A round drum holds the oil bath under a grinder's turning chuck. Its wall, 505 to 530 mm from the chuck's axis, has a notch reaching 131.5 mm to each side of the centre line, where a flat steel cover lies over a pinion. This part closes the notch above that cover, keeping coolant out and oil in. Heights count from the cover's top face: the drum's rim is at 67 mm, and the chuck's turning rim passes at 72 mm. A skirt turning with the chuck hangs outside, 533.7 mm from the axis, down to 56 mm; inside, the chuck's body turns at 500 mm radius. At each end of the notch a 6 mm sponge pad has to be squeezed by roughly a third. There is no load beyond splashes. Yearly need: six.

The wall has to continue the drum, so I give it the drum's outside radius of 530 mm and the rim's height of 67 mm. That leaves 3.7 mm to the turning skirt and 5 mm under the chuck's rim. It is a strip of S235, 5 mm thick, rolled to an arc and welded to the steel cover; at six a year nothing needs a tool.

The arc spans 28 degrees. Its ends then stand 3.3 mm from the notch at the outer corner and 4.5 mm at the inner one. The 6 mm pads are squeezed by 25 to 45 percent, about a third in the middle. Inside, 25 mm remain to the chuck's body.

CAD program (OpenSCAD, mm):

```openscad
// Pinion cover wall. Makes up the drum's wall over the pinion.

$fn = 720;

DRUM_R = 530;
DRUM_TOP = 195;
BOX_ROOF = 115;
PINION_COVER_THICK = 12;
COVER_WALL_ARC = 28;
GASKET = 1;
SKIRT_SHEET = 5;
PINION_COVER_TOP = BOX_ROOF + GASKET + PINION_COVER_THICK;

rotate_extrude(angle = COVER_WALL_ARC)
    translate([DRUM_R - SKIRT_SHEET, 0])
        square([SKIRT_SHEET, DRUM_TOP - PINION_COVER_TOP]);
```
